- Rear wall of a robot arm's elbow box: it holds the servo that rolls the forearm.
- Datum: the servo's shaft axis; y up.
- Servo: upright, case 40.3 × 19.7 mm, from y = −10 to 30.3. Ear screws M3 at y = −13.85 and 34.15, 5 mm to each side. A 3 mm backing plate with the same holes lies behind this wall, and the case must be free to shift until the screws are tight.
- Side plates: inner faces 15 mm to each side, 3 mm thick, with slots of 3.2 × 17.2 mm centred on the axis.
- An M3 × 8 screw comes in through each side plate at axis height. It runs 1 mm ahead of this wall's front face, its tip 10.5 mm from the axis, and has to find a thread.
- Stall torque 0.92 N m; the servo's 55 g overhang to the rear.
- 500 a year.

A servo this wide leaves only 4.75 mm of wall on each side of its window. An M3 thread in the edge of such a strip, 3 mm thick, would have no material round it. So each side screw runs along the front face and pulls on a square nut that stands in a pocket.

The pocket is 7.5 × 2 mm and 1.8 mm deep, with a 1 mm web toward the side plate and 1.75 mm toward the window. A groove 0.6 mm deep makes room for the screw's shank.

The wall is routed from 3 mm PVC sheet, with pockets and grooves on the same face as the outline. It is 30 mm wide and runs from 18 mm below the axis to 39 above, enough to surround the ear holes. Tabs 17 mm high enter the side plates and carry the torque, with drilled reliefs at their roots.

The window, 41 × 20.5 mm, leaves the servo 0.35 mm each way lengthwise to centre itself.

The model, in FreeCAD:

```python
"""Servo wall."""

import FreeCAD as App
import Part
from FreeCAD import Vector

PLATE = 3
M3_CLEAR = 3.2
RELIEF_D, RELIEF_IN = 1.5, 0.5  # drilled corner relief at tabs and slots
TAB_SHORT = 0.2
TRAP_L = 7.5
TRAP_W = 2
TRAP_DEPTH = 1.8
TRAP_WEB = 1
SHANK_W, SHANK_DEPTH = 3, 0.6  # groove for the side screw's shank
SERVO_L = 40.3
SERVO_MID = 10 - SERVO_L / 2
EAR_HOLES = [(SERVO_MID + x, y) for x in (24, -24) for y in (-5, 5)]  # 48 x 10, the shaft's end first
WINDOW_L, WINDOW_W, WINDOW_R = 41, 20.5, 1.7  # the case floats 0.35 each way until its ears are screwed down
BOX_HALF = 15
BOX_TAB = 17
MOUNT_TOP = 39
MOUNT_UNDER = 18


def rounded_plate(length, width, radius, x, y):
    """A plate with rounded corners, its middle at x, y."""
    plate = Part.makeBox(length, width, PLATE, Vector(x - length / 2, y - width / 2, 0))
    corners = [e for e in plate.Edges if e.BoundBox.ZLength > PLATE / 2]
    return plate.makeFillet(radius, corners)


def tabbed_wall(half, under, top, tab, radius):
    """A cross wall with a tab on each side, relieved at the roots."""
    body = rounded_plate(2 * half, top + under, radius, 0, (top - under) / 2)
    reach = half + PLATE - TAB_SHORT
    tabs = Part.makeBox(2 * reach, tab, PLATE, Vector(-reach, -tab / 2, 0))
    reliefs = [
        Part.makeCylinder(RELIEF_D / 2, PLATE, Vector(x * (half + RELIEF_IN), y * (tab / 2 + RELIEF_IN), 0))
        for x in (-1, 1)
        for y in (-1, 1)
    ]
    return body.fuse(tabs).removeSplitter().cut(reliefs)


def trap_at(half):
    """The middle of a nut's pocket in a wall of this half width."""
    return half - TRAP_WEB - TRAP_W / 2


def nut_trap(half, side):
    """What is cut from a wall's face at one tab: the pocket for a square nut, and the groove for its screw."""
    x = side * trap_at(half)
    z = PLATE - TRAP_DEPTH
    r = TRAP_W / 2
    y = TRAP_L / 2 - r
    outline = Part.Wire([
        Part.LineSegment(Vector(x + r, -y, z), Vector(x + r, y, z)).toShape(),
        Part.Arc(Vector(x + r, y, z), Vector(x, y + r, z), Vector(x - r, y, z)).toShape(),
        Part.LineSegment(Vector(x - r, y, z), Vector(x - r, -y, z)).toShape(),
        Part.Arc(Vector(x - r, -y, z), Vector(x, -y - r, z), Vector(x + r, -y, z)).toShape(),
    ])
    pocket = Part.Face(outline).extrude(Vector(0, 0, TRAP_DEPTH))
    groove = Part.makeBox(
        4 * PLATE, SHANK_W, SHANK_DEPTH,
        Vector(side * half - 2 * PLATE, -SHANK_W / 2, PLATE - SHANK_DEPTH),
    )
    return pocket.fuse(groove)


def servo_window(turn, ear_hole=M3_CLEAR, longer=0):
    """Window and ear holes for a standard servo (41 x 20.5, holes on 48 x 10); its long end points to turn + 180."""
    window = rounded_plate(WINDOW_L + longer, WINDOW_W, WINDOW_R, SERVO_MID - longer / 2, 0)
    holes = [Part.makeCylinder(ear_hole / 2, PLATE, Vector(x, y, 0)) for x, y in EAR_HOLES]
    return [s.rotated(Vector(0, 0, 0), Vector(0, 0, 1), turn) for s in [window] + holes]


wall = tabbed_wall(BOX_HALF, MOUNT_UNDER, MOUNT_TOP, BOX_TAB, 3.5)
wall = wall.cut(servo_window(-90))
wall = wall.cut([nut_trap(BOX_HALF, side) for side in (-1, 1)])

result = wall.removeSplitter()
Part.show(result)
```
